- Job: a swinging carrying handle on the side wall of a 150 kg load moving skate, for a gloved hand or a sling.
- Datum: the hinge axis, horizontal, 7.5 mm out from the wall and 112 mm above the floor.
- It hangs in two U-shaped lugs of 10 mm round bar, 20 mm to each side of the middle. Each leaves an opening 15 mm high and 15 mm deep from the wall.
- Behind the hanging handle an axle keeper stands on the wall: a disc of 26 mm radius, centred 44.5 mm below the axis, with a tail that ends 52 mm to one side. Keeper and bolt head stand up to 12.4 mm proud, and the handle must hang flat round them.
- The next handle's middle is 180 mm away.
- Load: 700 N, pulled upwards.
- Dirty factory floors and rough handling.
- 1,200 a year.

The handle has to hang round the axle keeper, so it is a closed oval rather than a plain bow. Its opening is 122 by 64 mm, which clears the keeper's lower edge by 0.5 mm and takes a gloved hand.

I bend it from 14 mm round S235, which leaves 0.5 mm all round in the lugs. Mild steel bends and welds easily. Both bends have a 39 mm centre-line radius, so one tool setting makes them. The 58 mm straights leave room for the two lugs before the bends begin. The ends meet in the middle of the upper straight and are butt welded there, between the lugs.

With 700 N in the middle of the grip, the moment is at most 350 N × 68 mm = 23.8 N m. On a section modulus of 269 mm³ that is 88 MPa, well below the yield point of 235.

The part in build123d (millimetres):

```python
"""Handle, hanging: the hinge axis is the X axis, +Y points up and Z square to the wall. The welded seam is drawn open."""

from build123d import *

HANDLE_BAR = 14
HANDLE_R = 39
HANDLE_STRAIGHT = 58
HANDLE_SEAM = 0.5

end, gap, drop = HANDLE_STRAIGHT / 2, HANDLE_SEAM / 2, 2 * HANDLE_R
with BuildPart() as handle:
    with BuildLine():
        Line((gap, 0), (end, 0))
        ThreePointArc((end, 0), (end + HANDLE_R, -HANDLE_R), (end, -drop))
        Line((end, -drop), (-end, -drop))
        ThreePointArc((-end, -drop), (-end - HANDLE_R, -HANDLE_R), (-end, 0))
        Line((-end, 0), (-gap, 0))
    with BuildSketch(Plane.YZ.offset(gap)):
        Circle(HANDLE_BAR / 2)
    sweep()

result = handle.part
```
